This ring carries the fixed end of a bellows inside a vacuum valve, and is clamped between the body and a tube base above. Heights are from the body's ledge.

- Body: a counterbore 43 mm across and 4 deep above the ledge, and a 37 mm bore below. A step in the ledge, 41.2 mm across and 1.15 deep, holds a 37 x 1.5 O-ring and lacks an inner wall.
- Tube base: its 34 mm flange lands at 4, and a 25.97 mm register reaches 2.7 below that. A 26 x 1.5 O-ring seals between them, squeezed 20 to 25%.
- Clamping force: 4,000 N.
- Bellows: 0.1 mm wall, top end at −3.55, cuff bore 25.7 mm, 27.7 outside; helium-tight joint.
- A spring guide, 19.97 mm across and 2.5 thick, has its top at 1 and is pushed up with 60 N. The 16.5 mm spring passes through the ring.
- High vacuum below, air at the outer rim.
- 3,000 a year.

The bellows must be welded on and both faces must seal, so this is a 316L turning, done in two chuckings: top, rim and bores first, then the underside.

The rim is 42.9 mm across and 4 mm thick, flush with the counterbore. Inside its chamfer it rests on the ledge between 41.2 and 42.3 mm. That is 72 mm², so 4,000 N press with about 55 MPa, which an aluminium ledge bears.

A spigot 36.8 mm across and 1.9 deep gives the lower O-ring its missing inner wall. The upper ring lies in a step 30.2 mm across and 1.15 deep, squeezed 23%. It opens to the 26 mm bore, so a plain tool cuts it, and the base's register closes it.

That bore is 3 mm deep, so the register stays 0.3 mm off its floor and the flanges meet first. Below it a 20 mm seat locates the guide, which is welded in against the spring's push, and a 17.5 mm bore clears the spring by 0.5 mm.

At the bottom a lip 0.6 mm thick, freed by a groove behind it, suits the thin bellows. A 0.25 mm step centres the cuff.

The model, in OpenSCAD:

```openscad
// Bellows flange. z = 0 lies on the body's ledge.

$fn = 96;

EDGE = 0.3;  // broken edges
BODY_Z = 80;
SEAT_Z = 37;
FLANGE_D = 43;  // counterbore for the bellows flange
FLANGE_T = 4;
TUBE_RING = [26, 1.5];
GLAND_W = 2.1;  // static grooves, 23% squeeze
GLAND_H = 1.15;
RIM_GAP = 0.15;  // valve shut, between its seat and the poppet that carries the bellows' lower end
POPPET_D = 28;
POPPET_T = 4.3;
LIP_T = 0.6;
LIP_ROOT_D = 26;
BELLOWS_L = 31;
CUFF_D = 25.7;  // bore of the bellows' cuffs, and the step that centres each
CUFF_STEP = 0.25;
SPIGOT_D = 36.8;  // backs the body O-ring
SPIGOT_H = 1.9;
SPRING_BORE = 17.5;
GUIDE_D = 20;
GUIDE_T = 2.5;
GUIDE_TOP_Z = 77;
SLIP = 0.1;  // play of the rim in its counterbore, and of the step in the bellows' cuff
LEDGE_Z = BODY_Z - FLANGE_T;
POPPET_Z = SEAT_Z + RIM_GAP;
CUFF_Z = POPPET_Z + POPPET_T;  // the bellows stands here
LIP_Z = CUFF_Z + BELLOWS_L;
GUIDE_SEAT_Z = GUIDE_TOP_Z - GUIDE_T;  // the spring's upper seat

// Half section of a round piece, from [diameter, height] points.
module section(points) {
    polygon([for (p = points) [p[0] / 2, p[1]]]);
}

rim = FLANGE_D - SLIP;
gland_d = TUBE_RING[0] + 2 * GLAND_W;
lip = LIP_Z - LEDGE_Z;
seat = GUIDE_SEAT_Z - LEDGE_Z;
floor_z = GUIDE_TOP_Z - LEDGE_Z;

module flange() {
    rotate_extrude()
        section([
            [SPRING_BORE, lip - CUFF_STEP],
            [CUFF_D - SLIP, lip - CUFF_STEP],
            [CUFF_D - SLIP, lip],
            [POPPET_D, lip],
            [POPPET_D, lip + LIP_T],
            [LIP_ROOT_D, lip + LIP_T],
            [LIP_ROOT_D, -SPIGOT_H],
            [SPIGOT_D - 2 * EDGE, -SPIGOT_H],
            [SPIGOT_D, EDGE - SPIGOT_H],
            [SPIGOT_D, 0],
            [rim - 2 * EDGE, 0],
            [rim, EDGE],
            [rim, FLANGE_T],
            [gland_d, FLANGE_T],
            [gland_d, FLANGE_T - GLAND_H],
            [TUBE_RING[0], FLANGE_T - GLAND_H],
            [TUBE_RING[0], floor_z],
            [GUIDE_D, floor_z],
            [GUIDE_D, seat],
            [SPRING_BORE, seat]
        ]);
}

flange();
```
